Steering the tail rotor needs a corner lever: a rod comes from the servo along the tail, and the slider that sets the blades' pitch moves across it.

The lever turns on a 5 mm shoulder screw with 8.2 mm between its head and the bracket, in a bronze bush 7 mm outside and 8 mm long. The slider has a slot for a 4 mm pin, 35 mm aft of the pivot, and must move 5 mm to each side. The rod's line runs 35 mm inboard of the pivot, and its ball is held by an M4 screw.

At stall the servo pushes the rod with 214 N. Play here shows up as a wandering tail. Dust and spray are normal; 120 a year.

Two arms at a right angle, each 35 mm long, turn the motion through the corner at 1:1. For 5 mm at the slider the lever swings about 8°, and the pin then strays only 0.4 mm along its slot.

I profile it from 7075 flat bar and face it to 8 mm, the bush's length, which leaves 0.2 mm under the screw's head. The hub is 18 mm across around the 7 mm bore.

The arms are 9 mm wide. At the hub's edge the stalled servo bends one with 214 × 26 = 5.6 N m; on 108 mm³ that is 51 MPa. A web fills the corner between the arms and stiffens them, because flexing would act like play.

Both ends have a 4 mm hole: one is threaded for the ball's screw, the other takes the pin as a press fit.

The part in CadQuery (millimetres):

```python
"""Bellcrank."""

import cadquery as cq

LEVER_T = 8
GAP = 0.1
CRANK_ARM = 35

plan = cq.Workplane("XY", origin=(0, 0, GAP))

crank = (
    plan.circle(9).extrude(LEVER_T)
    .union(plan.center(CRANK_ARM / 2, 0).slot2D(CRANK_ARM + 9, 9).extrude(LEVER_T))
    .union(plan.center(0, -CRANK_ARM / 2).slot2D(CRANK_ARM + 9, 9, 90).extrude(LEVER_T))
    .union(plan.polyline([(0, 0), (0, -24), (24, 0)]).close().extrude(LEVER_T))
)

# Fillets the inside corners, which all lie short of the arm ends
crank = (
    crank.edges("|Z")
    .edges(cq.selectors.BoxSelector((-10, -30, 0), (30, 10, LEVER_T + 2 * GAP)))
    .fillet(6)
)

crank = (
    crank.faces(">Z").workplane(origin=(0, 0, 0))
    .hole(7)
    .pushPoints([(CRANK_ARM, 0), (0, -CRANK_ARM)])
    .hole(4)
)

result = crank
```
